A belt 12 mm wide runs on a toothed pulley 13 mm wide and must not climb off its side. Design the loose side guide; we use 4,000 a year.

Zero is the pulley's end face. The pitch diameter is 16.55 mm, and the belt's back runs at 17.3 mm. The shaft beside the teeth is relieved to 11.6 mm for the first 1 mm, then 12.01 mm. A ball bearing starts 2 mm from the pulley: its inner ring is 17.1 mm outside and turns with the shaft, while its outer ring starts at 22.9 mm and stands still, with a seal between them. Your part also sets the distance between pulley and inner ring. Pulley and guide are pushed together through a 28 mm bore at assembly. Belt edges must not fray at 1.5 m/s.

The part is a guide and a spacer in one, so it gets a thin rim and a hub. The rim is 20 mm across, 1.35 mm above the belt's back, and still passes the 28 mm bore with 4 mm all round. From the pitch diameter outward its face leans away by 0.3 mm, so a wandering belt meets a slope and not an edge.

The rim is 1 mm thick. The hub carries on to 2 mm at 15 mm diameter, so it touches only the inner ring, and the rim stays 1 mm clear of the seal and outer ring.

A bore of 12.05 mm slides over the journal by hand. All of this is round and comes off one bar in one chucking, so it is turned from free-cutting steel and blackened against rust.

The model, in FreeCAD:

```python
"""Pulley flange. z = 0 lies on the pulley; the hub bears on the bearing's inner ring."""

import math

import FreeCAD as App
import Part
from FreeCAD import Vector

BELT_PITCH = 2
TEETH = 26
FEED = TEETH * BELT_PITCH  # a turn
PITCH_R = FEED / (2 * math.pi)
FLANGE_D, FLANGE_T, FLANGE_FLARE, FLANGE_HUB_D, FLANGE_L = 20, 1, 0.3, 15, 2
FLANGE_BORE = 12.05
EDGE_R = 0.5


def turned(outline):
    """A solid of revolution about z from its (radius, height) outline."""
    points = [Vector(x, 0, z) for x, z in outline]
    face = Part.Face(Part.makePolygon(points + points[:1]))
    return face.revolve(Vector(0, 0, 0), Vector(0, 0, 1), 360)


r = FLANGE_BORE / 2

result = turned([(r, 0), (PITCH_R, 0), (FLANGE_D / 2, FLANGE_FLARE), (FLANGE_D / 2, FLANGE_T), (FLANGE_HUB_D / 2 + EDGE_R, FLANGE_T),
                 (FLANGE_HUB_D / 2, FLANGE_T + EDGE_R), (FLANGE_HUB_D / 2, FLANGE_L), (r, FLANGE_L)])
Part.show(result)
```
